Design the shaft that carries a servo's second wheel and drives its third. Heights are from the top face of the lower bearing.

- Lower bearing: bore 3, 2 wide, with free space to 0.55 below it.
- Upper bearing: bore 4, 2.5 wide, lower face at 7.1; the case's roof is at 9.7.
- Second wheel: ground bore of 4.0 from 0.25 to 3.75. It brings in 0.52 N m at stall and is held by friction.
- Third wheel: 39 teeth, module 0.4, pressure angle 25°, profile shift -0.5, axis 9.6 away, from 3.95 to 6.95. It pushes back with about 310 N.
- 1,310 rpm, greased; 3,000 a year.

The third wheel and the 9.6 mm distance leave 9 teeth. With a shift of +0.5 the root circle is 0.4 x (9 - 2.5 + 1) = 3.0 mm. That is too small to bore for a shaft, so pinion and shaft are one piece of 16MnCr5.

The tooth spaces run through all 11.4 mm, and the hob needs no run-out groove. The lower journal, 2.99, lies just inside the root circle and stays fully round. The upper one, 3.99, is ground on the tooth tops. So is the 4.025 seat, which grips the wheel's bore by 0.025.

At the 3.0 mm root the torque gives 16 x 520 / (π x 27) = 98 MPa of shear, which is low for this steel.

The full teeth, 4.66 across, reach past the third wheel at both faces. The shoulders leave 0.05 mm at each bearing, so closing the case doesn't clamp the shaft.

The part in build123d (millimetres):

```python
"""Second pinion shaft. Its lower end is at z = 0, which is 1.95 below the top face of the lower bearing."""

from collections import namedtuple
from math import acos, cos, pi, radians, sin, tan
from build123d import *

SEAM_Z = 23.2
LEAD_IN = 0.3
Gear = namedtuple("Gear", "module teeth shift tip_d backlash")
PINION_2 = Gear(0.4, 9, 0.5, 4.66, 0.015)
PRESSURE_ANGLE, TOOTH_CHAMFER = 25, 0.1


def root_d(gear):
    return gear.module * (gear.teeth - 2.5 + 2 * gear.shift)


Ballrace = namedtuple("Ballrace", "name bore outside width inner_land outer_land")
SECOND_RACE = Ballrace("684", 4, 9, 2.5, 5.2, 7.5)
BRIDGE_RACE = Ballrace("F683", 3, 7, 2, 4.3, 5.7)
RACE_FLANGE_T = 0.5
RACE_FIT = 0.01
BUSH_PROUD = 0.15
END_PLAY = 0.05
WHEEL_GAP = 0.2
GEAR_1_Z, WHEEL_1_W, PINION_1_L = SEAM_Z + WHEEL_GAP, 1, 2.35
GEAR_3_Z, OUTPUT_W, WHEEL_3_W = GEAR_1_Z + PINION_1_L + END_PLAY, 5.7, 3
WHEEL_3_Z = GEAR_3_Z + OUTPUT_W + WHEEL_GAP
GEAR_3_TOP = WHEEL_3_Z + WHEEL_3_W
ROOF_Z = GEAR_3_TOP + BUSH_PROUD
BRIDGE_Z = 27.25
BRIDGE_RACE_Z = BRIDGE_Z + RACE_FLANGE_T - BRIDGE_RACE.width
SECOND_PIN_Z, SECOND_PIN_L = BRIDGE_RACE_Z + END_PLAY, 11.4
PINION_2_Z = SECOND_PIN_Z + BRIDGE_RACE.width
WHEEL_2_Z = GEAR_1_Z + WHEEL_1_W + WHEEL_GAP
CROWN_H = WHEEL_3_Z - WHEEL_GAP - WHEEL_2_Z
WHEEL_2_BORE = 4
FAST_WHEEL_PRESS = 0.025


def slab(sketch, z0, z1, mode=Mode.ADD, taper=0):
    """A sketch, extruded from one height to another."""
    return extrude(Pos(0, 0, z0) * sketch, abs(z1 - z0), dir=(0, 0, 1 if z1 > z0 else -1), taper=taper, mode=mode)


def section(points):
    """Half section of a turned piece, from (diameter, height) pairs."""
    with BuildSketch(Plane.XZ) as s:
        Polygon(*[(d / 2, z) for d, z in points], align=None)
    return s.sketch


def gaps(gear):
    """The spaces between involute teeth; one tooth points along x."""
    m, alpha = gear.module, radians(PRESSURE_ANGLE)
    base, root, top = m * gear.teeth / 2 * cos(alpha), root_d(gear) / 2, gear.tip_d / 2 + 0.05 * m
    thick = pi / 2 + 2 * gear.shift * tan(alpha) - gear.backlash / m

    def flank(r, side):
        roll = acos(min(base / r, 1))
        half = thick / gear.teeth + tan(alpha) - alpha - tan(roll) + roll
        return r * cos(pi / gear.teeth - half), side * r * sin(pi / gear.teeth - half)

    foot = root + 0.25 * m  # the root is rounded up to here
    radii = [foot + (top - foot) * k / 5 for k in range(6)]
    with BuildSketch() as gap:
        with BuildLine():
            for side in (-1, 1):
                Spline(*[flank(r, side) for r in radii])
            ThreePointArc(flank(foot, -1), (root, 0), flank(foot, 1))
            ThreePointArc(flank(top, -1), (top, 0), flank(top, 1))
        make_face()
    return Sketch([Rot(0, 0, (k + 0.5) * 360 / gear.teeth) * gap.face() for k in range(gear.teeth)])


def stub_and_teeth(gear, stub, z, stub_l, length):
    """Outside of a pinion that starts at z, with its lower end turned down for its wheel."""
    c, tip = TOOTH_CHAMFER, gear.tip_d
    return [(stub - 2 * c, z), (stub, z + c), (stub, z + stub_l), (tip, z + stub_l), (tip, z + length - c), (tip - 2 * c, z + length)]


def between_journals(outside, lower, upper, length):
    """Section of a pinion that is cut on its shaft."""
    c = LEAD_IN
    return [(0, 0), (lower - 2 * c, 0), (lower, c), (lower, outside[0][1]), *outside, (upper, outside[-1][1]), (upper, length - c),
            (upper - 2 * c, length), (0, length)]


PINION_2_SECTION = between_journals(
    stub_and_teeth(PINION_2, WHEEL_2_BORE + FAST_WHEEL_PRESS, BRIDGE_RACE.width, WHEEL_2_Z + CROWN_H - PINION_2_Z, ROOF_Z - END_PLAY - PINION_2_Z),
    BRIDGE_RACE.bore - RACE_FIT, SECOND_RACE.bore - RACE_FIT, SECOND_PIN_L)
points = PINION_2_SECTION
gear = PINION_2
width = SECOND_PIN_L

with BuildPart() as p:
    revolve(section(points), Axis.Z)
    slab(gaps(gear), 0, width, Mode.SUBTRACT)

result = p.part
```
